We need the wall that forms the front and both sides of a free-standing EV charging post, and carries its load. From the middle of the foot (x right, y back, z up, mm), the post grows from 240 x 200 to 332 x 270 at z = 1,275, with its back upright at y = 100. The back wall joins at y = 70. The roof's underside, radius 469.8, is level at the front edge, z = 1,273.5.

Up the front face:
- Doorway from 262.5 to 999.5, 22.5 inside each edge.
- Card reader 56.5 left, 1,115.5 up. Its radio field and two ribs, 49 over both and 86 long, pass inward. Two nuts with 5.2 spigots sit 120 apart.

Right side, at y = -25, z = 915:
- Socket well 57 across, flat 21.5 above centre; four 4 mm screws on a 51 square.
- Lamp plug 51.5 below, needing 15 x 8.

Outdoors, IP54, IK10; 500 N shove at the top; 2,000 a year.

Front and sides are one sheet, so no seam runs down a front corner, and every opening is cut in the flat blank. It is 1.5 mm DC01, laser cut, folded twice at 1.5 mm inner radius, then welded and powder coated against the weather.

The skin can be the frame. At the foot the post's two side walls, 200 mm deep, would carry the shove alone at 500 x 1,275 / (2 x 1.5 x 200² / 6) = 32 MPa, well below yield.

The doorway's sides follow the flare, which keeps the 22.5 mm strips even; its corners have 5 mm radii. Steel would screen the card reader, so a 51 x 92 mm window lets its field through and leaves 1 mm beside each rib. Holes of 5.4 mm locate the nuts' spigots.

The socket hole is 59 mm across with a flat 22.2 mm above centre, 0.7 to 1 mm clear of the well. Four 4.5 mm holes take its screws. The top edges are cut to the roof's arc, ready for welding.

The model, in CadQuery:

```python
"""Front shell."""

from math import atan, cos, degrees, radians, sin, tan
import cadquery as cq

HEIGHT = 1275
FOOT_W, FOOT_D = 240, 200
TOP_W, TOP_D = 332, 270
SHEET = 1.5  # skin, door and brackets; every bend's inner radius is one thickness
ROOF_FALL = 85  # one arc, level at the front edge
SEAM_Y = 70  # butt weld between the two shells
FLARE = degrees(atan((TOP_W - FOOT_W) / 2 / HEIGHT))
LEAN = degrees(atan((TOP_D - FOOT_D) / HEIGHT))
TAPER = degrees(atan(tan(radians(FLARE)) * cos(radians(LEAN))))  # of the front face's edges, in that face
ROOF_R = (TOP_D**2 + ROOF_FALL**2) / (2 * ROOF_FALL)
BACK_Y = FOOT_D / 2
BROW_Y = BACK_Y - TOP_D
SILL, DOORWAY_H = 262.5, 737
STILE = 22.5  # from the body's edge to the doorway
DOORWAY_R = 5
READER_AT = (-56.5, 1115.5)
READER_SCREW_PITCH = 120
READER_WINDOW = (51, 92, 5)  # in the steel, for the field
SOCKET_Z = 915
SOCKET_Y = -25  # midway along the side
RING_BOARD_R = (46.3, 56.7)
RING_PLUG_R, RING_PLUG_SLOT = sum(RING_BOARD_R) / 2, (15, 8, 2)  # through gasket and wall, below the socket
SOCKET_HOLE, SOCKET_HOLE_FLAT, SOCKET_SCREW_PITCH = 59, 22.2, 51
CLINCH = {4: (5.4, 7.9), 5: (6.4, 8.7)}  # hole and body of a self-clinching nut, by thread; the card reader's M4 nuts are welded on, over a hole of the same size
FRONT = cq.Plane(
    origin=(0, -FOOT_D / 2, 0),
    xDir=(1, 0, 0),
    normal=(0, -cos(radians(LEAN)), -sin(radians(LEAN))),
)
SOCKET = cq.Plane(
    origin=(FOOT_W / 2 + SOCKET_Z * tan(radians(FLARE)), SOCKET_Y, SOCKET_Z),
    xDir=(0, 1, 0),
    normal=(cos(radians(FLARE)), 0, -sin(radians(FLARE))),
)


def front_half(up):
    """Half the front face's width, so far up that face."""
    return FOOT_W / 2 + up * tan(radians(TAPER))


def doorway_corners():
    low, high = ((front_half(SILL + y) - STILE, y) for y in (0, DOORWAY_H))
    return [(-low[0], low[1]), low, high, (-high[0], high[1])]


def outline(corners, radius):
    return cq.Sketch().polygon([*corners, corners[0]]).vertices().fillet(radius)


def rounded(size):
    """A rectangle (width, height, corner radius) about the origin."""
    return cq.Sketch().rect(size[0], size[1]).vertices().fillet(size[2])


def column(inset):
    """The flaring column, so far inside the skin, running on past foot and roof."""
    levels = (-20, HEIGHT + 20)
    front = [-FOOT_D / 2 - z * tan(radians(LEAN)) + inset / cos(radians(LEAN)) for z in levels]
    side = [FOOT_W / 2 + z * tan(radians(FLARE)) - inset / cos(radians(FLARE)) for z in levels]
    across = (
        cq.Workplane("XZ")
        .polyline([(-side[0], levels[0]), (side[0], levels[0]), (side[1], levels[1]), (-side[1], levels[1])])
        .close()
        .extrude(TOP_D, both=True)
    )
    return (
        cq.Workplane("YZ")
        .polyline([(front[0], levels[0]), (BACK_Y - inset, levels[0]), (BACK_Y - inset, levels[1]), (front[1], levels[1])])
        .close()
        .extrude(TOP_W, both=True)
        .intersect(across)
        .edges()
        .filter(lambda e: e.Length() > HEIGHT)
        .fillet(2 * SHEET - inset)
    )


def under_roof(y):
    """Height of the roof's underside."""
    return HEIGHT - ROOF_R + ((ROOF_R - SHEET) ** 2 - (y - BROW_Y) ** 2) ** 0.5


def walls(start, end):
    """The skin between two values of y, from the ground up to the roof."""
    middle = (start + end) / 2
    room = (
        cq.Workplane("YZ")
        .moveTo(start, 0)
        .lineTo(start, under_roof(start))
        .threePointArc((middle, under_roof(middle)), (end, under_roof(end)))
        .lineTo(end, 0)
        .close()
        .extrude(TOP_W, both=True)
    )
    return column(0).cut(column(SHEET)).intersect(room)


doorway = (
    cq.Workplane(FRONT)
    .center(0, SILL)
    .placeSketch(outline(doorway_corners(), DOORWAY_R))
    .extrude(2 * SHEET, both=True)
)

reader_window = (
    cq.Workplane(FRONT)
    .center(*READER_AT)
    .placeSketch(rounded(READER_WINDOW))
    .extrude(2 * SHEET, both=True)
)
reader_screws = (
    cq.Workplane(FRONT)
    .center(*READER_AT)
    .pushPoints([(0, -READER_SCREW_PITCH / 2), (0, READER_SCREW_PITCH / 2)])
    .circle(CLINCH[4][0] / 2)
    .extrude(2 * SHEET, both=True)
)

# A circle with a flat on top.
flat_half = ((SOCKET_HOLE / 2) ** 2 - SOCKET_HOLE_FLAT**2) ** 0.5
socket_hole = (
    cq.Workplane(SOCKET)
    .moveTo(-flat_half, SOCKET_HOLE_FLAT)
    .threePointArc((0, -SOCKET_HOLE / 2), (flat_half, SOCKET_HOLE_FLAT))
    .close()
    .extrude(2 * SHEET, both=True)
)
socket_screws = (
    cq.Workplane(SOCKET)
    .rarray(SOCKET_SCREW_PITCH, SOCKET_SCREW_PITCH, 2, 2)
    .circle(4.5 / 2)
    .extrude(2 * SHEET, both=True)
)
ring_plug_slot = (
    cq.Workplane(SOCKET)
    .center(0, -RING_PLUG_R)
    .placeSketch(rounded(RING_PLUG_SLOT))
    .extrude(2 * SHEET, both=True)
)

result = (
    walls(BROW_Y - 1, SEAM_Y)
    .cut(doorway)
    .cut(reader_window)
    .cut(reader_screws)
    .cut(socket_hole)
    .cut(socket_screws)
    .cut(ring_plug_slot)
)
```
